The sheet door of an electrical cabinet needs a stiff edge that presses a foam gasket against the cabinet. This part runs up one side of the door, inside.

- The door is a pan of 1.5 mm steel, 1,000 mm wide and 1,050 mm high, with a 20 mm rim.
- Shut, its inner face is 20.5 mm from the cabinet's lip. The lip is 25 mm wide, measured from the door's edge.
- The gasket is 10 mm wide and 8 mm thick. It should be squeezed by about 2.5 mm and pushes back with 50 N per metre.
- One lock at mid-height holds the free side.
- Similar bars along top and bottom meet this part.
- Eight a year.

The depth follows from the gap: 20.5 mm less a gasket squeezed to 5.5 mm leaves 15 mm. A 15 mm square tube with a 1.5 mm wall fills it exactly and offers a flat back for the gasket.

The stiffness matters at the corners, 525 mm from the lock. There the gasket along this side and half of the top one would bend the tube alone by about 3 mm and open the seal. Welded to the pan, it works together with the sheet and the rim, and I estimate about 1.4 mm, so the gasket stays squeezed.

I saw it from S235 tube, 1,037 mm long. It runs past the ends of the top and bottom bars, so all cuts are square. Its centre lies 14 mm from the door's edge, which sets the gasket well within the lip.

CAD program (build123d, mm):

```python
"""Door upright."""

from build123d import *

CAB_H = 1050
FRAME, FRAME_T, FRAME_R, FRAME_IN = 15, 1.5, 3, 14  # square tube that stiffens the door and carries its gasket
UPRIGHT_L = CAB_H - 2 * FRAME_IN + FRAME
CUT = Mode.SUBTRACT


def box_section(w, h, t, r, plane):
    with BuildSketch(plane) as section:
        RectangleRounded(w, h, r)
        RectangleRounded(w - 2 * t, h - 2 * t, r - t, mode=CUT)
    return section.sketch


length = UPRIGHT_L

with BuildPart() as tube:
    extrude(box_section(FRAME, FRAME, FRAME_T, FRAME_R, Plane.XZ), length / 2, both=True)

result = tube.part
```
